The hand squeezes this part to close a multi-tool's pliers, then folds it away. Datum: pivot axis, x to the tail, y to the spine, pliers open.

- Turns on an 8.95 mm bush, in a 3.46 mm space between the moving jaw's hub and a liner. Beyond the hub the liners are 9.69 mm apart.
- Drives the jaw clockwise by a face at 248° in its hub. The slot there is open from 6.9 mm radius outward and 3.1 mm deep, has a 0.6 mm chamfer round its mouth to clear the root of whatever enters it, and leaves room to fold 138° the other way.
- The palm presses with 200 N, 82 mm from the pivot at 55°. Squeezing takes 18°; the spine lies at y = 13.1.
- Stowed, turned 298° anticlockwise, it lies under the jaws, clears a 3.5 mm rivet at (63.9, -4.0), and offers a fingertip hold beyond the belly, at y = -7.5 near x = 91.
- Sweat and rain; 60,000 a year.

A flat hub, a dog on one side and a wide cranked grip make an awkward milling but a simple investment casting. The material is 420 stainless, hardened, with bore and running faces ground.

The dog lies between 7.1 and 10.4 mm radius and spans 36°, an area of 18 mm². It carries 16,400 / 8.75 = 1,870 N, or about 104 MPa in shear. Its root has a 0.8 mm radius, because bending peaks there.

The arm is 3.2 mm thick, to run beside the jaws. The paddle widens to 9.3 mm, nearly the full gap between the liners, which spreads the load on the palm. A heel braces it where it leaves the arm. Just beyond, it is about 2.9 mm thick: 200 N x 25.6 mm over 12.2 mm³ gives 420 MPa. The paddle ends 92 mm from the pivot, so that stowed it stands about 5 mm out of the belly.

The model, in FreeCAD:

```python
"""Lever. Its far side is ground on a pad round the bore, at z = 0."""

from math import atan, cos, radians, sin, sqrt, tan
import FreeCAD as App
import Part
from FreeCAD import Vector

HEAD_H = 2
SCALE_T = 4
LEAF_T = 1.2
JAW_T = 6.2
ARM_T = 3.4
SIDE = 0.03
INNER = JAW_T + ARM_T + 3 * SIDE  # the room for pliers and tail tools
Z_FAR = HEAD_H + SCALE_T
Z_INNER = Z_FAR + LEAF_T
Z_LAP = Z_INNER + SIDE + JAW_T / 2
Z_ARM = Z_LAP + JAW_T / 2 + SIDE
BUSH_D = 9
BITE = 4
HEAD_SWING = 178
LEVER_SWING = 298
STOWED = BITE + HEAD_SWING - 180
JAW_L = 55.4
JAW_TIP_H = 3.6
JAW_CROWN = (-28, 8.8)
HUB_R = 10.4
ARM = [(-9.3, 4.6), (-1.8, 23.7, 2), (29, 40.2, 8), (32.3, 45.3), (28, 32.5), (11.3, 23, 3), (11.3, 11, 10), (10, 2.8)]
PADDLE = [(25.4, 32.3), (37.9, 58.9, 26), (52.7, 75.7), (53.9, 74.6), (40, 57.6, 24), (28.5, 30.9)]
CAST_GAP, PADDLE_END_R, PADDLE_EDGE_R = 0.2, 3, 0.7
COVE_AT, COVE_ANGLE, COVE_R, COVE_L, COVE_DEPTH = (27, 35.4), 65, 1.6, 7, 0.6
HEEL_FROM, HEEL_TO, HEEL_FOOT = 41.5, 43.8, [(28.9, 39.6, 8), (32.4, 45.2), (27.3, 33.3)]  # the heel braces the paddle, and lies on the stowed jaws
DOG, DOG_R = (248, 284), 7.1  # the dog drives the moving jaw
DOG_ROOT_R = 0.8
DOG_CORNER_R = 0.5


def turned(point, angle):
    x, y = point
    a = radians(angle)
    return x * cos(a) - y * sin(a), x * sin(a) + y * cos(a)


def prism(corners, z, height):
    """Straight lines through corners, each rounded by its own radius, extruded from z. The last corner is sharp."""
    points = [Vector(*c[:2], z) for c in corners]
    edges = []
    last = points[-1]
    for i, (x, y, *radius) in enumerate(corners[:-1]):
        if not radius:
            edges.append(Part.LineSegment(last, points[i]).toShape())
            last = points[i]
            continue
        r = radius[0]
        back = (points[i - 1] - points[i]).normalize()
        ahead = (points[i + 1] - points[i]).normalize()
        half = back.getAngle(ahead) / 2
        start = points[i] + back * (r / tan(half))
        mid = points[i] + (back + ahead).normalize() * (r / sin(half) - r)
        end = points[i] + ahead * (r / tan(half))
        edges.append(Part.LineSegment(last, start).toShape())
        edges.append(Part.Arc(start, mid, end).toShape())
        last = end
    edges.append(Part.LineSegment(last, points[-1]).toShape())
    return Part.Face(Part.Wire(edges)).extrude(Vector(0, 0, height))


def stowed_back(x, side):
    """A place on the back of the upper (1) or lower (-1) stowed jaw, x from the pivot."""
    slope = atan((JAW_CROWN[1] - JAW_TIP_H) / (JAW_L + JAW_CROWN[0]))
    return turned((x, side * (JAW_TIP_H + (JAW_L - x) * tan(slope))), STOWED)


def paddle(z):
    """A cranked strip that fits between the liners, with round corners and soft edges."""
    half = INNER / 2 - CAST_GAP
    strip = prism(PADDLE, z - half, 2 * half)
    strip = strip.makeFillet(PADDLE_END_R, sorted(strip.Edges, key=lambda e: e.Length)[:2])
    broad = sorted(strip.Faces, key=lambda f: f.Area)[-4:]
    return strip.makeFillet(PADDLE_EDGE_R, [e for f in broad for e in f.Edges])


middle = Z_INNER + INNER / 2 - Z_ARM
heel = [(*turned(stowed_back(x, -1), -LEVER_SWING), 0.8) for x in (HEEL_FROM, HEEL_TO)]

# the dog and its root are made too long, then trimmed to the hub
blank_r, dog_end = 2 * HUB_R, 1.5 * HUB_R
near = [Vector(*turned((DOG_R, 0), a), CAST_GAP) for a in (DOG[0], sum(DOG) / 2, DOG[1])]
far = [Vector(*turned((dog_end, 0), a), CAST_GAP) for a in DOG]
sides = Part.makePolygon([near[2], far[1], far[0], near[0]])
dog = Part.Face(Part.Wire([Part.Arc(*near).toShape(), *sides.Edges])).extrude(Vector(0, 0, -JAW_T / 2))
dog = dog.makeFillet(DOG_CORNER_R, [e for e in dog.Edges if e.BoundBox.ZLength > 1])
lever = Part.makeCylinder(blank_r, ARM_T - CAST_GAP, Vector(0, 0, CAST_GAP)).fuse(dog)
root = [
    e
    for e in lever.Edges
    if abs(e.CenterOfMass.z - CAST_GAP) < 0.01 and e.Vertexes[0].Point.Length < blank_r - 1
]
lever = lever.makeFillet(DOG_ROOT_R, root)
lever = lever.common(Part.makeCylinder(HUB_R, JAW_T + ARM_T, Vector(0, 0, -JAW_T / 2)))
lever = lever.fuse(prism(ARM, CAST_GAP, ARM_T - CAST_GAP))

# the ground pad stops short of the dog
pad = Part.makeBox(3 * HUB_R, 3 * HUB_R, CAST_GAP, Vector(-1.5 * HUB_R, 1 - DOG_R, 0))
pad = pad.common(Part.makeCylinder(HUB_R, CAST_GAP))
lever = lever.fuse(pad)

lever = lever.fuse(paddle(middle))
lever = lever.fuse(prism([*heel, *HEEL_FOOT], CAST_GAP, middle - INNER / 2 + PADDLE_EDGE_R))
lever = lever.removeSplitter()

straight = COVE_L / 2 - COVE_R
bend = COVE_R * sqrt(0.5)
tail, tip = Vector(-COVE_L / 2, 0, 0), Vector(COVE_L / 2, 0, 0)
left, right = Vector(-straight, COVE_R, 0), Vector(straight, COVE_R, 0)
outline = Part.Wire([
    Part.Arc(tail, Vector(-straight - bend, bend, 0), left).toShape(),
    Part.LineSegment(left, right).toShape(),
    Part.Arc(right, Vector(straight + bend, bend, 0), tip).toShape(),
    Part.LineSegment(tip, tail).toShape(),
])
cove = Part.Face(outline).revolve(Vector(0, 0, 0), Vector(1, 0, 0), 360)
cove.Placement = App.Placement(
    Vector(*COVE_AT, ARM_T + COVE_R - COVE_DEPTH),
    App.Rotation(Vector(0, 0, 1), COVE_ANGLE),
)
lever = lever.cut(cove)
lever = lever.cut(Part.makeCylinder(BUSH_D / 2, ARM_T))

result = lever.removeSplitter()
Part.show(result)
```
